This shaft takes torque from the last gear stage of a fixtured nutrunner to the socket. All positions are from its front tip, in mm.

- Socket: 5/8 inch square (15.87 across flats), 20.5 long, with a 5.5 cross hole at 10.
- Lip seal for a 20 shaft: 34.3 to 41.3.
- Drawn-cup needle bearing for a 20 shaft: 43 to 59.
- Ball bearing, 20 bore and 12 wide: 91 to 103. It locates the shaft both ways and goes on from the front.
- Gear carrier: inner involute spline, 28 teeth, module 0.8, 20 degrees, 21.12 minor and 23.28 major diameter, from 104.6 to 117.6.
- A sun gear's end stands at 117.9 and may float 0.3 forward.

Loads are 196 N m in both directions and 150 N rearward thrust, at up to 222 rpm. Needles run directly on the shaft. We need 400 a year.

Needles, a seal lip and a socket all rub on this shaft, while its core carries reversing torque. That calls for a hard skin on a tough core: 16MnCr5, turned, splined, milled square, case-hardened and ground.

The needle journal is 19.99 mm and the ball bearing's seat 20.005 mm, so the bearing slides over the journal and has to be pressed only behind it. It stops against the front of the 23.2 mm spline; a retaining ring in a 19 mm groove holds its other side. Torsion there is 16 × 196,000/(π × 19³) = 146 MPa. The square sees more, about 236 MPa before the cross hole's effect, but its size is given.

The spline's roots, at 20.4 mm, stand above the bearing's seat, so the hob runs out freely over it. A relief 1.3 mm wide lets the grinding wheel reach the shoulder. The shaft ends at 117.3 mm, clear of the floating sun.

CAD program (build123d, mm):

```python
"""Output shaft. z runs rearward from its front tip; names that end in _AT count from the spindle's mounting face, 39 behind the tip."""

from math import acos, cos, degrees, pi, radians, sin, tan
from build123d import *

THREAD_PITCH = {2: 0.4, 2.5: 0.45, 3: 0.5, 4: 0.7, 5: 0.8, 8: 1.25}
BEARING_PRESS = 0.005
OUTPUT_BEARING = (20, 42, 12)
NOSE_BEARING = (20, 26, 16)
OUTPUT_SHAFT_RING = (19, 1.2, 4, 2.6, 2, 3.6)
RING_PLAY = 0.1


def polar(radius, angle):
    return radius * cos(radians(angle)), radius * sin(radians(angle))


def oblong(x0, x1, y0, y1, *edge):
    return [(x1, y1, *edge), (x0, y1, *edge), (x0, y0, *edge), (x1, y0, *edge)]


FLANGE_BLANK_D = 97
OUTPUT_BEARING_AT = 52
STACK_AT = 68
OUTPUT_RING_AT = OUTPUT_BEARING_AT + OUTPUT_BEARING[2]
MODULE = 0.8
PRESSURE_ANGLE = 20
BACKLASH = 0.04
SUN_TEETH = {1: 24, 2: 22, 3: 22}
NEEDLE_CAGE = {1: (6, 9, 8), 2: (8, 11, 10), 3: (8, 11, 10)}
NEEDLE_ROWS = {1: 1, 2: 1, 3: 2}
SIDE_THICK, SIDE_RECESS, SIDE_PLAY = 1, 0.5, 0.1
SIDE_GAP = SIDE_THICK - SIDE_RECESS + SIDE_PLAY
FACE_WIDTH = {stage: NEEDLE_ROWS[stage] * cage[2] + 2 * SIDE_RECESS for stage, cage in NEEDLE_CAGE.items()}
THRUST_WASHER, FLOAT = (38, 51.1, 1), 0.05
FRONT_CHEEK = {1: 5, 2: 6, 3: 9.5}
REAR_CHEEK = {1: 3.5, 2: 3.5, 3: 9}
WINDOW_HEIGHT = {stage: width + 2 * SIDE_GAP for stage, width in FACE_WIDTH.items()}
CARRIER_LEN = {stage: FRONT_CHEEK[stage] + WINDOW_HEIGHT[stage] + REAR_CHEEK[stage] for stage in SUN_TEETH}
STAGE_GAP = THRUST_WASHER[2] + 2 * FLOAT
CARRIER_AT = {stage: STACK_AT + STAGE_GAP + sum(CARRIER_LEN[ahead] + STAGE_GAP for ahead in range(stage + 1, 4)) for stage in SUN_TEETH}
SUN_END_PLAY = 0.3
SPLINE_TEETH, SPLINE_D = 28, 23.2
PINION_END_PLAY = 0.8  # first gear stage only; it does not affect this shaft
SUN_AT = {stage: CARRIER_AT[stage] + FRONT_CHEEK[stage] + (PINION_END_PLAY if stage == 1 else SUN_END_PLAY) for stage in SUN_TEETH}
TIP_AT, SQUARE, SQUARE_LEN, SQUARE_CORNERS, TIP_CHAMFER = -39, 15.87, 20.5, 19.5, 0.8  # 5/8 inch drive square, ISO 1174
COLLAR_SQUARE, COLLAR_END, CROSS_HOLE_D, CROSS_HOLE_Z = 17, 25.5, 5.5, 10
SHAFT_D, JOURNAL_D, JOURNAL_END = OUTPUT_BEARING[0] + BEARING_PRESS, NOSE_BEARING[0] - 0.01, 61
SHAFT_GROOVE_Z, SPLINE_Z = OUTPUT_BEARING_AT - TIP_AT, OUTPUT_RING_AT - TIP_AT
SHAFT_LEN = SUN_AT[3] - 2 * SUN_END_PLAY - TIP_AT
SHAFT_RELIEF, CENTRE_HOLE = (19.5, 1.3), 3  # for the grinder


def corners(points, closed=True):
    """Works out chamfers and radii: (x, y, r) for each end of a line (r = 0) or an arc (r > 0 turns left)."""
    path = []
    for k, (x, y, *edge) in enumerate(points):
        if not edge or not closed and k in (0, len(points) - 1):
            path.append((x, y, 0))
            continue
        here, size = Vector(x, y), float(edge[0][1:])
        back, ahead = ((Vector(*points[(k + step) % len(points)][:2]) - here).normalized() for step in (-1, 1))
        rounded = edge[0][0] == "R"
        reach = size / tan(acos(back.dot(ahead)) / 2) if rounded else size
        start, end = here + back * reach, here + ahead * reach
        if not path or (Vector(*path[-1][:2]) - start).length > 1e-6:
            path.append((start.X, start.Y, 0))
        path.append((end.X, end.Y, rounded * size * (1 if ahead.cross(back).Z > 0 else -1)))
    return path


def outline(points, plane=Plane.XY):
    path = corners(points)
    with BuildSketch(plane) as sketch:
        with BuildLine():
            for (*start, _), (*end, radius) in zip(path[-1:] + path, path):
                if radius:
                    RadiusArc(tuple(start), tuple(end), -radius)
                else:
                    Line(tuple(start), tuple(end))
        make_face()
    return sketch.sketch


def section(outside, bore=()):
    """The half section of a turned piece; both profiles run from front to rear."""
    bore = bore or [(0, outside[0][1]), (0, outside[-1][1])]
    return outline([(d / 2, *rest) for d, *rest in [*outside, *reversed(bore)]], Plane.XZ)


def ring_section(bore, outside, start, end, *edge):
    return section([(outside, start, *edge), (outside, end, *edge)], [(bore, start, *edge), (bore, end, *edge)] if bore else ())


def waste(points, z):
    """All that lies outside an outline, here a square."""
    with BuildSketch(Plane.XY.offset(z)) as sketch:
        Circle(FLANGE_BLANK_D)
        add(outline(points), mode=Mode.SUBTRACT)
    return sketch.sketch


def hole(d, depth, counterbore=None, countersink=None, tapped=False):
    """What a drill takes out along -z. A tapped blind hole goes on for two pitches at its core size."""
    profile = [(d, 0), (d, -depth)]
    if counterbore:
        profile[:1] = [(counterbore[0], 0), (counterbore[0], -counterbore[1]), (d, -counterbore[1])]
    if countersink:
        profile[:1] = [(countersink + 0.2, 0.1), (d, (d - countersink) / 2)]
    if tapped:
        core, floor = d - THREAD_PITCH[d], -depth - 2 * THREAD_PITCH[d]
        profile += [(core, -depth), (core, floor)]
    with BuildPart() as cut:
        revolve(section(profile), axis=Axis.Z)
    return cut.part


def radial(z, radius, angle):
    """A place on a round face, with z pointing outward."""
    return Rot(0, 0, angle) * Pos(radius, 0, z) * Rot(0, 90, 0)


def flank(teeth, inner, outer, thicker, steps):
    """Points of an involute flank from the inner to the outer diameter: (radius, degrees from the tooth's middle)."""
    base, involute = MODULE * teeth / 2 * cos(radians(PRESSURE_ANGLE)), lambda angle: tan(angle) - angle
    half = (pi / 2 + thicker / MODULE) / teeth + involute(radians(PRESSURE_ANGLE))
    start = max(base, inner / 2)
    radii = [inner / 2] * (start > inner / 2) + [start + (outer / 2 - start) * (k / steps) ** 1.3 for k in range(steps + 1)]
    return [(r, degrees(half - involute(acos(min(base / r, 1))))) for r in radii]


def toothed(teeth, inner, outer, thicker, z=0):
    """A toothed disc with a tooth on +x; taken out of a ring, it leaves inner teeth."""
    side = flank(teeth, inner, outer, thicker, 2)
    with BuildSketch(Plane.XY.offset(z)) as sketch:
        with BuildLine():
            for middle in (360 / teeth * k for k in range(teeth)):
                left, right = ([polar(r, middle + way * angle) for r, angle in side] for way in (1, -1))
                for points in (left, right):
                    ThreePointArc(*points[-3:])
                    if len(points) > 3:
                        Line(*points[:2])
                ThreePointArc(right[-1], polar(outer / 2, middle), left[-1])
                ThreePointArc(left[0], polar(inner / 2, middle + 180 / teeth), polar(inner / 2, middle + 360 / teeth - side[0][1]))
        make_face()
    return sketch.sketch


def gear(teeth, z=0):
    return toothed(teeth, MODULE * (teeth - 2.5), MODULE * (teeth + 2.2), -BACKLASH, z)


def shaft_profile(stock=0):
    """stock: what the lathe leaves on a diameter for the grinder."""
    return [(SQUARE_CORNERS, 0, f"C{TIP_CHAMFER}"), (SQUARE_CORNERS, SQUARE_LEN), (JOURNAL_D + stock, SQUARE_LEN + 0.5), (JOURNAL_D + stock, JOURNAL_END),
            (SHAFT_D + stock, JOURNAL_END + 1), (SHAFT_D + stock, SPLINE_Z), (SPLINE_D + stock, SPLINE_Z), (SPLINE_D + stock, SHAFT_LEN, "C0.8")]


with BuildPart() as shaft:
    revolve(section(shaft_profile(), [(0, 0), (0, SHAFT_LEN - CENTRE_HOLE / 2 / tan(radians(30))), (CENTRE_HOLE, SHAFT_LEN)]), axis=Axis.Z)
    revolve(ring_section(OUTPUT_SHAFT_RING[0], SPLINE_D, SHAFT_GROOVE_Z - OUTPUT_SHAFT_RING[1] - RING_PLAY, SHAFT_GROOVE_Z), axis=Axis.Z, mode=Mode.SUBTRACT)
    revolve(ring_section(SHAFT_RELIEF[0], SPLINE_D, SPLINE_Z - SHAFT_RELIEF[1], SPLINE_Z), axis=Axis.Z, mode=Mode.SUBTRACT)
    extrude(gear(SPLINE_TEETH), SHAFT_LEN, dir=(0, 0, 1), mode=Mode.INTERSECT)
    for across, length in ((SQUARE, SQUARE_LEN), (COLLAR_SQUARE, COLLAR_END)):
        extrude(waste(oblong(-across / 2, across / 2, -across / 2, across / 2), 0), length, mode=Mode.SUBTRACT)
    chamfer(shaft.edges().group_by(Axis.Z)[0].filter_by(GeomType.LINE), 0.3)
    with Locations(radial(CROSS_HOLE_Z, SQUARE / 2, 90)):
        add(hole(CROSS_HOLE_D, SQUARE), mode=Mode.SUBTRACT)

result = shaft.part
```
